Design the shaft of a drone motor that turns at up to 9,000 rpm: it runs in two ball bearings with 3 mm bores, carries the rotor's cap and centres the propeller. From the lower bearing's bottom face, the bearings occupy 0 to 3 mm and 8.4 to 11.4 mm, the cap is pressed on from 11.4 to 14.4 mm with a 2.97 mm bore, and the propeller's hub is bored 3.1 mm from 19.3 to 23.6 mm, under a bar whose top is at 25.1 mm; below the lower bearing come a 0.2 mm shim and a standard clip 0.6 mm thick for a 2.3 mm groove, with 3 mm of free room. Thrust pulls upward with 6 N, quick turns of the aircraft bend the shaft with up to 0.22 N m at the upper bearing, and 200,000 are needed a year.

Bending sets the stress: 32 × 220 / (π × 3³) = 83 MPa at the upper bearing. That is modest for hardened 420 stainless, so the bearings' 3 mm bore can stand. Hardness also keeps the press fit and the clip's groove from wearing.

The shaft is plain, 25.8 mm long. It ends at 24 mm, just past the bore of the propeller's hub, which it centres over the bore's full length. Below the bearing it runs on to −1.8 mm, which leaves a full millimetre of steel under the clip's groove.

The groove is 0.65 mm wide and begins 0.15 mm below the bearing, slightly inside the shim's thickness, so the clip can bear on the shim. It takes 6 N over a 2.3 mm core, about 1.4 MPa.

Blanks are cut and pointed in a header, grooved, hardened, then ground without centres. Both ends have 0.3 mm chamfers, to enter bearings and cap.

The model, in CadQuery:

```python
"""Motor shaft."""

import cadquery as cq

GROOVE_D = 2.3
CLIP_T = 0.6
SHAFT_D = 3
SHIM_T = 0.2
SHAFT_ENDS = (-1.8, 24)
SHAFT_GROOVE = (-SHIM_T - CLIP_T, 0.05 - SHIM_T)

r, (low, high) = SHAFT_D / 2, SHAFT_ENDS
groove_low, groove_high = SHAFT_GROOVE

shaft = (
    cq.Workplane("XY", origin=(0, 0, low))
    .circle(r)
    .extrude(high - low)
    .faces("<Z or >Z")
    .edges()
    .chamfer(0.3)
)
groove = (
    cq.Workplane("XY", origin=(0, 0, groove_low))
    .circle(SHAFT_D)
    .circle(GROOVE_D / 2)
    .extrude(groove_high - groove_low)
)

result = shaft.cut(groove)
```
